A tug's tow pin and its drive form one module, which stands on a steel shelf and may tip slightly when a cart is snatched. Design the module's foot.

Datum: the pin's axis, y to the rear, and the shelf's top as z 0. Two upright steel plates, 5 thick, are welded on top of the foot from x ±40 to ±45 and from y -35 to 53. A block on the pin, x ±34 and y -30 to 35, comes down to z 7. Two tension springs of 18 mm diameter pass down at x ±56, y 0.

Hold-downs stand at x ±62, y ±40: 10 mm shoulders, each with a 25 mm polyurethane spring bearing on the foot. They press with 660 N each at rest and up to 1500 N in a snatch.

The cart pulls to the rear. A rib under the shelf at y 53 is there to take the tipping edge. Free room on the shelf: x ±95, y -56 to 71. 120 a year, indoors.

The foot must be stiff between the hold-downs and the uprights. In a snatch a front corner takes 1500 N at 17 mm from the upright, or 25 N m. In 8 mm plate, over the 42 mm from front edge to spring slot, that gives 25 500 / (42 × 64 / 6) = 57 MPa. S235 is enough. The plate is cut by laser, welded to the uprights and zinc-plated with them.

The rear edge lies at y 53, right above the rib, so the tipping load goes into the rib and not into the open shelf. The plate reaches x ±76 and y -53, just enough to carry the full 25 mm springs.

A window lets the block sink into the plate with 2 mm to spare front and rear. A cross slot, 132 by 22, passes the two tension springs and joins that window. The 11 mm holes leave the 10 mm shoulders free as the module tips.

CAD program (CadQuery, mm):

```python
"""Pin base. Here z 0 is the ground, so the shelf's top, the brief's z 0, lies at z 133."""

import cadquery as cq

PLATE_T = 8  # load-bearing plates
REAR_H = 125
SHELF_TOP = REAR_H + PLATE_T
PIN_FRAME_HALF = 40
PIN_FRAME_Y = (-35, 53)
PIN_BASE_HALF = 76
PIN_BASE_Y = -53
PIN_FEET = ((-62, -40), (62, -40), (-62, 40), (62, 40))
BLOCK_Y = (-30, 35)
PIN_SPRING_X = 56
CLEAR = {3: 3.4, 4: 4.5, 5: 5.5, 6: 6.6, 8: 9, 10: 11, 12: 13.5}  # clearance holes


def rectangle(half, y0, y1, radius):
    """A level plate on the shelf's top, with rounded corners."""
    return (
        cq.Workplane("XY", origin=(0, (y0 + y1) / 2, SHELF_TOP))
        .rect(2 * half, y1 - y0)
        .extrude(PLATE_T)
        .edges("|Z")
        .fillet(radius)
    )


result = (
    rectangle(PIN_BASE_HALF, PIN_BASE_Y, PIN_FRAME_Y[1], 4)
    .cut(rectangle(PIN_FRAME_HALF, BLOCK_Y[0] - 2, BLOCK_Y[1] + 2, 2))
    .cut(rectangle(PIN_SPRING_X + 10, -11, 11, 4))
    .faces(">Z")
    .workplane(origin=(0, 0, SHELF_TOP + PLATE_T))
    .pushPoints(PIN_FEET)
    .hole(CLEAR[10])
)
```
